Above a robot's elbow motor a flat deck carries the swivel of the cable conduit. Two equal legs, one on each side of the motor, hold it up. Datum for one leg: the elbow axis, and the flange that the motor stands on; y points to the leg's side.

- Flange: 4.5 mm holes at x ±25.25, y 43.7, over M4 threads in the arm, reached from above.
- Motor: 60 mm square, 90 mm high, centred on the axis.
- Deck: underside at 113.9. Its M4 screws come up from below at x ±17.7, y 17.7, and pass through the leg.
- Cables come down through the deck in a hole 34 mm in diameter on the axis.
- Load: deck, swivel and socket plate, and the drag of a 42 mm conduit as the arm swings.
- Two per robot, 2,400 a year.

Foot outside, head inside, motor between: that is a Z section. I cut it from 3.04 mm steel sheet and bend it twice. Each leg is 61 mm wide, about as wide as the motor, which stiffens the support against the conduit's drag along the arm.

The upright stands 2 mm off the motor's side. The foot runs out to y = 49, which puts the screw heads 2 mm clear of the bend and leaves 3 mm of metal beyond their holes. The head reaches in to y = 11, under the deck's screws. There a 17 mm radius is cut out of it for the cables.

The head's holes are cut flat with the outline. The foot's holes are drilled after bending, so that errors of the two bends do not shift them against the flange. The same piece, turned half round, serves the other side. Zinc plating protects it.

CAD program (OpenSCAD, mm):

```openscad
// Support leg. A Z section: its foot lies on the J2 motor flange, its head under the deck.

$fn = 96;
eps = 0.01;

CLEAR_M4 = 4.5;
THIN = 1.52;
PLATE = 3.04;

function polar(radius, angle) = [radius * cos(angle), radius * sin(angle)];
function circle_of(radius, count, start = 0) =
    [for (k = [0 : count - 1]) polar(radius, start + 360 * k / count)];

Z_RING = 405;
RING_T = 9;
Z_FRAME = Z_RING + RING_T;
FRAME_H = 50;
Z_SEAM = Z_FRAME + FRAME_H;
J2_FLANGE_T = 10;
Z_J2_MOTOR = Z_SEAM + J2_FLANGE_T;
J2_FLANGE_CIRCLE = circle_of(50.5, 6);
J2_FLANGE_SCREWS = [for (k = [1, 2, 4, 5]) J2_FLANGE_CIRCLE[k]];
COVER_H = 131;
COVER_WALL = 2.5;
Z_TOP = Z_SEAM + COVER_H;
Z_USER = Z_TOP - COVER_WALL - THIN;
SUPPORT_H = Z_USER - PLATE - Z_J2_MOTOR;
SUPPORT_HALF = 35;
SUPPORT_L = 61;
SUPPORT_FOOT = 49;
SUPPORT_HEAD = 11;
SUPPORT_BEND = 3;
SUPPORT_BORE = 34;
POST_SCREWS = circle_of(25, 4, 45);

function arc(centre, radius, from, to, steps = 24) =
    [for (k = [0 : steps]) centre + polar(radius, from + (to - from) * k / steps)];

module rod(diameter, low, high, at = [0, 0]) {
    translate([at.x, at.y, low])
        cylinder(d = diameter, h = high - low);
}

// The section of the bent sheet, head at the top and foot at the bottom.
module bent_section() {
    outer = SUPPORT_BEND + PLATE;
    head_bend = [SUPPORT_HALF - outer, SUPPORT_H - outer];
    foot_bend = [SUPPORT_HALF + SUPPORT_BEND, outer];
    polygon(concat(
        [[SUPPORT_HEAD, SUPPORT_H]],
        arc(head_bend, outer, 90, 0),
        arc(foot_bend, SUPPORT_BEND, 180, 270),
        [[SUPPORT_FOOT, PLATE], [SUPPORT_FOOT, 0]],
        arc(foot_bend, outer, 270, 180),
        arc(head_bend, SUPPORT_BEND, 0, 90),
        [[SUPPORT_HEAD, SUPPORT_H - PLATE]]
    ));
}

module leg() {
    difference() {
        rotate([90, 0, 90])
            linear_extrude(height = SUPPORT_L, center = true)
                bent_section();

        for (p = J2_FLANGE_SCREWS)
            if (p.y > 0)
                rod(CLEAR_M4, -eps, PLATE + eps, p);

        for (p = POST_SCREWS)
            if (p.y > 0)
                rod(CLEAR_M4, SUPPORT_H - 1.5 * PLATE, SUPPORT_H + eps, p);

        rod(SUPPORT_BORE, SUPPORT_H - 1.5 * PLATE, SUPPORT_H + eps);
    }
}

leg();
```
